Contact for automatic charging, set in the side of a driverless vehicle. A charger beside the track presses a spring brush on each of two such plates.

- Current 50 A. Two M6 brass countersunk studs, 36 mm apart along the vehicle, are soldered into the plate and pass an insulating block behind it. One of them takes the cable.
- The block's face is level with the inner face of the vehicle's 6 mm steel skin. The contact face must stand 1 to 3 mm outside the skin.
- Window in the skin: 148 mm long, 62 mm high. The two plates are centred 38 mm either side of its middle.
- At least 5 mm of air to the steel, and 10 mm between the plates.
- Brush face 20 × 20 mm. The vehicle stops within 15 mm along the track, and heights differ by up to 10 mm.
- The brush slides on as the vehicle arrives, thousands of times. The plates are dead until the battery closes its charge contactor. 400 a year.

Copper carries 50 A with hardly any warming. At 8 mm the plate fills the skin's 6 mm and stands 2 mm proud, so the parked brush bears on copper alone. The face can wear by 1 mm before it stands too low.

The brush needs 20 + 2 × 15 = 50 mm along the track and 40 mm in height. I make the plate 60 × 50 mm. In its window that leaves 6 mm of air to the steel all round, and 16 mm between the two plates.

The studs' holes are countersunk from the contact side, so that their heads lie flush under the sliding brush. The corners have 8 mm radii, but these round only the outline. If the contact face ended in a square edge, that edge would stand 2 mm proud of the skin, and the arriving brush would run straight into it. So both 50 mm ends of that face have a ramp 5 mm long and 3 mm deep, rounded to a 1 mm radius where it meets the flat. The ramp starts 1 mm below the skin's surface and leaves the 50 mm of flat that the brush needs.

Laser cutting, countersinking and milling the ramps finish the part. It stays bare: paint would be in the current's way, and the brush would soon rub through a thin plating.

The model, in FreeCAD:

```python
"""Charge plate. The brush of a charger beside the track presses on it; its two studs are silver-soldered in.
The contact face lies on z = 0 and looks down, the insulating block is at z = 8, and x runs along the vehicle."""

import FreeCAD as App
import Part
from FreeCAD import Vector

UP = Vector(0, 0, 1)
SINK = 2.25  # countersink for ISO 10642, in thread diameters
CONTACT_L = 60
CONTACT_W = 50
CONTACT_T = 8
CONTACT_SCREWS = (-18, 18)
RAMP_L, RAMP_DEEP, RAMP_R = 4.7, 3, 1  # the rounding of its upper edge brings each ramp to 5 mm


def sunk(size, spots, depth, way):
    return dict(d=size + 1, spots=spots, depth=depth, way=way, sink=SINK * size)


def drill(piece, rows):
    """Cuts rows of holes from the piece that is being built."""
    for row in rows:
        for spot in row["spots"]:
            piece = piece.cut(Part.makeCylinder(row["d"] / 2, row["depth"], spot, row["way"]))
            piece = piece.cut(Part.makeCone(row["sink"] / 2, row["d"] / 2, (row["sink"] - row["d"]) / 2, spot, row["way"]))
    return piece


CONTACT_HOLES = [sunk(6, [Vector(x, 0, 0) for x in CONTACT_SCREWS], CONTACT_T, UP)]

plate = Part.makeBox(CONTACT_L, CONTACT_W, CONTACT_T, Vector(-CONTACT_L / 2, -CONTACT_W / 2, 0))
corners = [e for e in plate.Edges if abs(e.CenterOfMass.z - CONTACT_T / 2) < 0.001]
plate = plate.makeFillet(8, corners)

# a ramp at each end lifts the arriving brush onto the contact face
brow = CONTACT_L / 2 - RAMP_L
back = brow + CONTACT_T * RAMP_L / RAMP_DEEP
outline = Part.makePolygon([
    Vector(-back, -CONTACT_W, CONTACT_T),
    Vector(-brow, -CONTACT_W, 0),
    Vector(brow, -CONTACT_W, 0),
    Vector(back, -CONTACT_W, CONTACT_T),
    Vector(-back, -CONTACT_W, CONTACT_T),
])
side = Part.Face(outline).extrude(Vector(0, 2 * CONTACT_W, 0))
brows = [e for e in side.Edges if abs(e.CenterOfMass.z) < 0.001 and abs(abs(e.CenterOfMass.x) - brow) < 0.001]
side = side.makeFillet(RAMP_R, brows)

plate = plate.common(side)
plate = drill(plate, CONTACT_HOLES)

result = plate.removeSplitter()
Part.show(result)
```
